For repair, the head of a wafer test card is laid tips down and its tail guide plate, then on top, is lifted off. Something must then keep 128 loose probes standing, yet let any one be drawn out.

1. Probe tails are 0.055 mm (towards the centre) by 0.06 mm (along the row), 32 a side at 0.2 mm pitch, in rows 3.6 mm from the centre.
2. Each probe has a shoulder of 0.14 x 0.06 mm that must pass.
3. The part stays in the head in use, clamped between a block with a 14 mm square opening and a 44 mm square ceramic plate. It may take up no more than 0.1 mm.
4. M1.6 screws pass at (±18, ±18) and 2.5 mm dowels at (±18, 0).
5. It must insulate at 3.3 V and stand 85 °C.
6. Quantity: 200 a year.

Polyimide film insulates, stands the heat and is sold in even gauges; 0.05 mm takes half the allowed thickness. It is laser-cut as one flat profile.

Each probe gets a slot 0.18 mm long towards the centre and 0.1 mm wide along the row. The 0.14 x 0.06 mm shoulder passes through it, even at the rounded ends. Along the row the tail has only 0.04 mm of play, so it stays upright beside its neighbours. At 0.2 mm pitch, 0.1 mm of film remains between slots.

The outline matches the 44 mm plate, so the film is clamped flat all round the opening it spans. A 2.52 mm hole on one dowel and a slot on the other line it up with the tails without buckling it. The screws pass through 2 mm holes.

CAD program (build123d, mm):

```python
"""Positioning film."""

from build123d import *

def four(*points):
    """Each point and its mirror images about both axes."""
    return sorted({(i * x, j * y) for x, y in points for i in (1, -1) for j in (1, -1)})


CLEAR = {1.6: 2, 2: 2.4, 3: 3.4}  # ISO 273 clearance holes
SLIP = 0.02
TRAVEL = 1  # a dowel's slot is so much longer than wide: it takes up pitch errors and heat
HEAD_R = 3.5
HEAD_PIN_D = 2.5
FILM_T, FILM_SLOT = 0.05, (0.18, 0.1)  # holds the tails upright while the tail plate is off; a shoulder passes its slots
TAIL_PLATE, TAIL_SCREWS, TAIL_PINS = 44, four((18, 18)), four((18, 0))
TAIL_OFFSET = -0.4  # tail and tip on different axes: a probe can't turn against its neighbour
PROBE_PITCH, PER_SIDE, PAD_ROW = 0.2, 32, 4  # the pad ring of one chip
TAIL_ROW = PAD_ROW + TAIL_OFFSET


def pin_slot(width=HEAD_PIN_D + SLIP):
    with BuildSketch() as s:
        SlotOverall(width + TRAVEL, width)
    return s.sketch


def hole_and_slot(pins):
    """What locates a plate of the head on two dowels along x."""
    with BuildSketch() as s:
        with Locations(pins[0]):
            Circle((HEAD_PIN_D + SLIP) / 2)
        with Locations(pins[1]):
            add(pin_slot())
    return s.sketch


def tail_profile():
    """The tail guide plate and the positioning film, without the probes' holes."""
    with BuildSketch() as s:
        RectangleRounded(TAIL_PLATE, TAIL_PLATE, HEAD_R)
        add(hole_and_slot(TAIL_PINS), mode=Mode.SUBTRACT)
        with Locations(TAIL_SCREWS):
            Circle(CLEAR[1.6] / 2, mode=Mode.SUBTRACT)
    return s.sketch


with BuildPart() as p:
    with BuildSketch():
        add(tail_profile())
        with PolarLocations(TAIL_ROW, 4), GridLocations(0, PROBE_PITCH, 1, PER_SIDE):
            SlotOverall(*FILM_SLOT, mode=Mode.SUBTRACT)
    extrude(amount=FILM_T)

result = p.part
```
